- Carries gas, pure water or vacuum between two parallel 316L tubes and becomes part of the pipe.
- Datum: x = 0 at the large tube's face; y = 0 is the upright plane through both axes; z = 0 is the common underside of both tubes.
- Large tube: 38.1 x 1.24 mm, face at x = 0, axis at z = 19.05 mm.
- Small tube: 25.4 x 1.24 mm, face at x = 108 mm, axis at z = 12.7 mm.
- Both joints are square butts, orbitally welded without filler. Each needs 30 mm of plain round length beside it.
- The passage must drain along its underside when level.
- Internal pressure is 69 bar up to 150 °C; allowable stress there is 115 MPa. Walls may come out 10 % thin.
- Wetted surface: Ra 0.25 µm or better, with nothing that can shed particles.
- Mass: 130 g at most.
- Quantity: 3,000 a year, with dedicated tooling under 5,000 dollars.

Both tubes rest on z = 0, so the passage can narrow from the top and sides but not from below. I keep a 1.24 mm wall along the underside, which makes the bore's floor one level line.

Each end is 40 mm long, leaving 28 mm for an oblique cone with a 24.4 degree crown. Outside blends of 10 and 15 mm radius still leave 37.8 and 36.8 mm of plain cylinder.

With its wall 10 % thin, the large end sees 6.9 x (38.1 - 0.8 x 1.116) / (2 x 1.116) = 115 MPa, all that is allowed. With an even wall, the crown would see 115 / cos 24.4° = 126 MPa, too much. Starting the bore's taper 2 mm sooner makes the crown 2.07 mm thick and leaves the weld faces alone.

The material is 316L, to match the tubes. I don't expect dies for necking a tube to fit the tooling money, so I cut it from annealed bar: the ends are turned and bored on their own axes, and the taper is milled inside and out. The bore's tightest hollow is 8.76 mm in radius, open to a bull-nose cutter. The whole bore, milled taper included, is polished to Ra 0.4 µm, because electropolishing only about halves the roughness. Electropolishing then removes smeared metal.

The part in CadQuery (millimetres):

```python
"""Reducer."""

from math import atan, cos, sin, tan
import cadquery as cq

LARGE_D = 38.1  # square butt weld end for 1 1/2 x 0.049 in tube, ASTM A269
SMALL_D = 25.4  # square butt weld end for 1 x 0.049 in tube, ASTM A269
WALL = 1.24  # both weld ends and the flat side
LARGE_LENGTH = 40
TAPER_LENGTH = 28
SMALL_LENGTH = 40
SHOULDER_R = 10  # convex blend from the large end into the taper
NECK_R = 15  # concave blend from the taper into the small end
BORE_LEAD = 2  # the bore tapers this much sooner, so the sloping wall is 2.1 thick against pressure
LENGTH = LARGE_LENGTH + TAPER_LENGTH + SMALL_LENGTH
SLOPE = atan((LARGE_D - SMALL_D) / TAPER_LENGTH)
SHOULDER_X = LARGE_LENGTH - SHOULDER_R * tan(SLOPE / 2)
NECK_X = LENGTH - SMALL_LENGTH + NECK_R * tan(SLOPE / 2)


def blends(inset, lead, steps=4):
    """Points (x, z) of the shoulder and the neck along the crown, inset under the outer skin and lead nearer the large end."""
    angles = [SLOPE * k / steps for k in range(steps + 1)]
    convex, concave = SHOULDER_R - inset, NECK_R + inset
    shoulder = [(SHOULDER_X - lead + convex * sin(a), LARGE_D - SHOULDER_R + convex * cos(a)) for a in angles]
    neck = [(NECK_X - lead - concave * sin(a), SMALL_D + NECK_R - concave * cos(a)) for a in reversed(angles)]
    return shoulder, neck


def section(x, crown, floor):
    """The round section at x that reaches from the floor to the crown."""
    plane = cq.Plane(origin=(x, 0, (crown + floor) / 2), xDir=(0, 0, -1), normal=(1, 0, 0))
    return cq.Workplane(plane).circle((crown - floor) / 2)


def body(inset, lead):
    """The solid reducer, inset under the outer skin and tapering sooner by lead."""
    shoulder, neck = blends(inset, lead)
    solid = section(*shoulder[0], inset).extrude(lead - SHOULDER_X)  # large end
    for crown in (shoulder, [shoulder[-1], neck[0]], neck):  # shoulder, oblique cone, neck
        solid = solid.union(cq.Solid.makeLoft([section(x, z, inset).val() for x, z in crown]))
    return solid.union(section(*neck[-1], inset).extrude(LENGTH - NECK_X + lead))  # small end


result = body(0, 0).cut(body(WALL, BORE_LEAD))  # the outside, then the bore
```
